The upper arm of a small robot is a pair of thin side plates that swing on a fixed 15 mm axle. One plate is driven by a gear. The other, the idle one, needs a part that joins it to its bearing.

Distances are along the axle from the arm's middle.
- Side plate: from 24 to 27 mm, with a 38 mm bore and six 4.5 mm holes on a 24.5 mm radius. Screws come from its inner side.
- Bearing: 15 × 32 × 9 mm, from 28 to 37 mm, pressed in from outside.
- A fixed wall stands at 38 mm and must not be touched.
- Load: up to 500 N radial, reversing as the arm swings 95° to and fro. The bearing must stay square to the plate.
- Needed: 80 a year. Dry, inside a cover.

Everything here is round and on one axis, so it is turned from 6061-T6 in two chuckings and then drilled.

A 37.96 mm spigot, 3 mm long, fills the plate's bore and carries the radial load; the screws only clamp. The flange is 60 mm across and 6 mm thick. It spreads the load over the thin plate, keeps the bearing square to it, and gives six M4 threads a length of 1.5 diameters. The plate itself is too thin for good M4 threads.

The seat is 31.99 mm, a light press for the 32 mm ring, and as deep as the bearing is wide. A 27 mm bore behind it leaves a shoulder 2.5 mm high for the outer ring and stays clear of the inner one.

Round the outer part of the bearing, the hub steps down to 39 mm, a 3.5 mm wall. It ends at 37 mm, 1 mm short of the fixed wall.

CAD program (FreeCAD, mm):

```python
"""Shoulder hub."""

import math
import FreeCAD as App
import Part
from FreeCAD import Vector

SHOULDER_BOLTS = (24.5, 6)
GRIP = 0.01
SHOULDER_HUB = ((37.96, 24, 27), (60, 27, 33), (39, 33, 37)), ((27, 24, 28), (32 - GRIP, 28, 37))
LEAD_IN = 0.4


def polar(radius, angle):
    return radius * math.cos(math.radians(angle)), radius * math.sin(math.radians(angle))


def bolt_circle(radius, count):
    return [polar(radius, 360 * k / count) for k in range(count)]


def holes(shape, points, diameter, z0=-200, z1=200):
    return shape.cut([Part.makeCylinder(diameter / 2, z1 - z0, Vector(x, y, z0)) for x, y in points])


def stepped(steps, inside=False):
    """Radius and z along a row of steps, with a lead-in chamfer on each outer corner."""
    points, sign = [], -1 if inside else 1
    for k, (diameter, z0, z1) in enumerate(steps):
        for z, way, other in ((z0, 1, k - 1), (z1, -1, k + 1)):
            proud = not 0 <= other < len(steps) or sign * (diameter - steps[other][0]) > 1.5
            corner = [(diameter / 2 - sign * LEAD_IN, z), (diameter / 2, z + way * LEAD_IN)][::way]
            points += corner if proud and z1 - z0 > 1.5 else [(diameter / 2, z)]
    return points


def turned(outside, inside):
    points = [Vector(r, 0, z) for r, z in stepped(outside) + stepped(inside, True)[::-1]]
    profile = Part.Face(Part.makePolygon(points + points[:1]))
    return profile.revolve(Vector(0, 0, 0), Vector(0, 0, 1), 360)


part = turned(*SHOULDER_HUB)
part = holes(part, bolt_circle(*SHOULDER_BOLTS), 4)

result = part
Part.show(result)
```
